This box encloses two mirrors at one end of a laser cutter's travelling housing; 300 a year. Positions (x, y) are from the housing's middle and outboard from the machine's centreline; z is from the floor's underside. The lids, 500 mm across and 223 high, end at y 753. A trough, x -233 to -38, is welded on at y 755, and a cover rim at y 955; the rim slopes from z 223 at y 865 to z 182. Lid stops are welded below at (±230, 763). A mirror plate clamps the floor with M5 screws at (119, 810), (119, 840), (-135, 834), (-95, 834), (22, 842) and (72, 842). Its M4 screw heads hang at (-158, 866), (-146, 878), (156, 878) and (168, 866). A cable channel hangs on M4 screws at x -160, -25 and 110, y 941. Cables rise at (-70, 885). An idler occupies x -17 to 67, up to y 828. The M5 screws hold the floor down on two brackets and the end of a beam, and through them the box carries its end of the housing, about 15 kg of trough and lids.

The mirrors stand on their own plate, so the box may give a little without moving the light. It keeps smoke out and light in, and carries its end of the housing, about 150 N, which is little for a U with walls up to 223 mm high. 1.52 mm DC01 is enough, laser-cut and folded.

Floor and two side walls form one U, 500 mm wide. The inboard end stays open in the middle, because the beam and the cables pass there. Beside the lids the walls turn in by 26 mm, which closes the corners and stiffens the free edges. The walls' tops follow the rim's slope, so the rim is welded in flush.

The floor lies clamped under the mirror plate through 5.5 mm holes. Four 10 mm holes let the 7 mm M4 heads hang through, so the plate lies flat. A notch to y 835 clears the idler by 7 mm. The cable port is 56 x 50 mm with 10 mm corners, which a rubber edge strip can follow. Three 5.4 mm holes take M4 clinch nuts for the channel.

CAD program (build123d, mm):

```python
"""Near end box. It is built at the brief's y 755 to 955 and then mirrored, so the last holes and the finished box lie at y -755 to -955."""

import math
from build123d import *

SKIN = 1.52
PLATE = 12.7
NEAR, FAR = -1, 1  # the housing's ends at -y and +y; this box is the near one
SIDES = (NEAR, FAR)
CLEAR = {3: 3.4, 4: 4.5, 5: 5.5, 6: 6.6, 8: 9.0}
CLINCH = {4: (5.4, 7.9, 2), 5: (6.4, 8.7, 2)}  # hole, body, height
BLOCK_H = 30
SHAFT_END = 100
X_BEAM_W = 80
X_BEAM_X = 47
STOOL_X, STOOL_Y, STOOL_HOLES = -115, 812, (40, 22)
OUTRIGGER_W = 63.5
OUTRIGGER_Y = 797
OUTRIGGER_X = X_BEAM_X + (X_BEAM_W + OUTRIGGER_W) / 2
OUTRIGGER_SCREWS = (13, 43)
HOUSE_HALF, HOUSE_H, HOUSE_END, BOX_Y, END_H, CROWN_Y, CROWN_R = 250, 223, 955, 755, 182, 865, 380
LID_SWITCH_AT = (236, 160)
FLOOR_PORT = (-70, 885)
FLOOR_PORT_CUT = (56, 50, 10)
CHAIN_Y = 885
CHANNEL_SCREWS = [(x, 56) for x in (-160, -25, 110)]
NOZZLE_X = 185
X_BELT_X = 25
X_SHAFT_Y = 790
LIGHT_RISE = 35.5  # of the beam above the head plate
LIGHT_Z = BLOCK_H + PLATE + LIGHT_RISE
LASER_X = -175
MIRROR_Y = -895
BRIDGE_SCREWS = [(22, -842), (72, -842)]
BLOCK_SIDE_HOLES = [(-29, -17), (-17, -29)]
GANTRY_EARTH = (-110, 925)


def spot(axis, along, u=0, v=0):
    """A point from its coordinate on the named axis and its two others, in x, y, z order."""
    return Vector({"x": (along, u, v), "y": (u, along, v), "z": (u, v, along)}[axis])


def block(x0, x1, y0, y1, z0, z1, mode=Mode.ADD):
    with Locations(((x0 + x1) / 2, (y0 + y1) / 2, (z0 + z1) / 2)):
        Box(abs(x1 - x0), abs(y1 - y0), abs(z1 - z0), mode=mode)


def rod(d, axis, start, end, at=((0, 0),), mode=Mode.ADD, end_d=None):
    """Cylinders, or cones that end at end_d, along an axis."""
    standing = (Align.CENTER, Align.CENTER, Align.MIN)
    with Locations(*[Plane(spot(axis, start, u, v), z_dir=spot(axis, end - start)).location for u, v in at]):
        if end_d is None:
            Cylinder(d / 2, abs(end - start), align=standing, mode=mode)
        else:
            Cone(d / 2, end_d / 2, abs(end - start), align=standing, mode=mode)


def holes(d, axis, start, end, at=((0, 0),), end_d=None):
    rod(d, axis, start, end, at, Mode.SUBTRACT, end_d)


def rounded(points, closed=True):
    """A wire through (x, y) or (x, y, corner radius)."""
    edges, ends = [], []
    for k, point in enumerate(points):
        here = Vector(point[:2])
        if len(point) == 2:
            ends.append((here, here))
            continue
        back, on = ((Vector(points[j % len(points)][:2]) - here).normalized() for j in (k - 1, k + 1))
        half = math.radians(back.get_angle(on)) / 2
        ends.append((here + back * point[2] / math.tan(half), here + on * point[2] / math.tan(half)))
        crown = here + (back + on).normalized() * point[2] * (1 / math.sin(half) - 1)
        edges.append(Edge.make_three_point_arc(ends[-1][0], crown, ends[-1][1]))
    for (_, a), (b, _) in zip(ends, ends[1:] + ends[:closed]):
        if (b - a).length > 1e-6:
            edges.append(Edge.make_line(a, b))
    return Wire.combine(edges)[0]


def beside(points, by, thickness, radius):
    """The line that runs at a depth "by" in a folded sheet, with its radius at each bend."""
    lefts = [Vector(a[1] - b[1], b[0] - a[0]).normalized() for a, b in zip(points, points[1:])]
    line = []
    for point, before, after in zip(points, [lefts[0], *lefts], [*lefts, lefts[-1]]):
        at = Vector(point[:2]) + (before + after) * by / (1 + before.dot(after))
        turn, inside = before.cross(after).Z, point[2] if len(point) > 2 else radius
        line.append((at.X, at.Y, inside + (thickness - by if turn > 0 else by)) if abs(turn) > 1e-9 else (at.X, at.Y))
    return line


class Outline(BaseSketchObject):
    """A polygon whose corners may carry a radius."""

    def __init__(self, *points, mode=Mode.ADD):
        face = Face(rounded(points))
        super().__init__(face if face.normal_at().Z > 0 else -face, mode=mode)


class Fold(Outline):
    """The section of a folded sheet: the points follow one face, and the metal lies to their left."""

    def __init__(self, points, thickness, radius=None, inset=0, mode=Mode.ADD):
        one, other = (beside(points, by, thickness, radius or thickness) for by in (inset, thickness - inset))
        super().__init__(*one, *other[::-1], mode=mode)


def mirror_places():
    """The two mirrors in the near end box; in their own frame the light comes along +y and leaves along -z."""
    return [Plane((LASER_X, MIRROR_Y, LIGHT_Z), x_dir=(0, 0, -1), z_dir=(-1, 0, 0)).location,
            Plane((NOZZLE_X, MIRROR_Y, LIGHT_Z), x_dir=(0, 0, -1), z_dir=(0, -1, 0)).location]


def housing_screws():
    return [(OUTRIGGER_X, OUTRIGGER_Y + y) for y in OUTRIGGER_SCREWS] + [(STOOL_X + side * STOOL_HOLES[0] / 2, STOOL_Y + STOOL_HOLES[1]) for side in SIDES]


def post_screws():
    return [tuple((place * Pos(0, *at)).position)[:2] for place in mirror_places() for at in BLOCK_SIDE_HOLES]


side = NEAR

flat = HOUSE_HALF - 3 * SKIN
with BuildPart() as box:
    with BuildSketch(Plane.XZ.offset(-HOUSE_END)):
        Fold([(-HOUSE_HALF, HOUSE_H), (-HOUSE_HALF, 0), (HOUSE_HALF, 0), (HOUSE_HALF, HOUSE_H)], SKIN)
    extrude(amount=HOUSE_END - BOX_Y - 3 * SKIN)
    with BuildSketch(Plane.YZ):
        Outline((HOUSE_END + 11, END_H - 11 * (HOUSE_H - END_H) / (HOUSE_END - CROWN_Y)), (HOUSE_END + 11, HOUSE_H + 9), (BOX_Y, HOUSE_H + 9),
                (BOX_Y, HOUSE_H), (CROWN_Y, HOUSE_H, CROWN_R + SKIN))
    extrude(amount=HOUSE_HALF, both=True, mode=Mode.SUBTRACT)
    with BuildSketch(Plane.XY.offset(8)):  # returns beside the lids
        Fold([(HOUSE_HALF - 26, BOX_Y), (HOUSE_HALF, BOX_Y), (HOUSE_HALF, BOX_Y + 20)], SKIN)
        mirror(about=Plane.YZ)
    extrude(amount=HOUSE_H - 12)
    block(-flat, flat, BOX_Y, BOX_Y + 20, 0, SKIN)
    with BuildSketch():
        with Locations(FLOOR_PORT):
            RectangleRounded(*FLOOR_PORT_CUT)
        with Locations((39, BOX_Y)):  # the X drive or its idler stands in this notch
            RectangleRounded(140, 310 if side == FAR else 160, 5)
        if side == FAR:
            with Locations((X_BELT_X + SHAFT_END - 15, X_SHAFT_Y)):
                RectangleRounded(40, 22, 4)
    extrude(amount=SKIN, mode=Mode.SUBTRACT)
    holes(CLEAR[5], "z", 0, SKIN, housing_screws())
    holes(CLINCH[4][0], "z", 0, SKIN, [(x, CHAIN_Y + y) for x, y in CHANNEL_SCREWS])
    if side == FAR:
        holes(CLEAR[6], "y", BOX_Y, BOX_Y + SKIN, [(edge * LID_SWITCH_AT[0], LID_SWITCH_AT[1]) for edge in SIDES])
        holes(5, "z", 0, SKIN, [GANTRY_EARTH])
    else:
        mirror(about=Plane.XZ, mode=Mode.REPLACE)
        holes(CLEAR[5], "z", 0, SKIN, BRIDGE_SCREWS)
        holes(10, "z", 0, SKIN, post_screws())

result = box.part
```
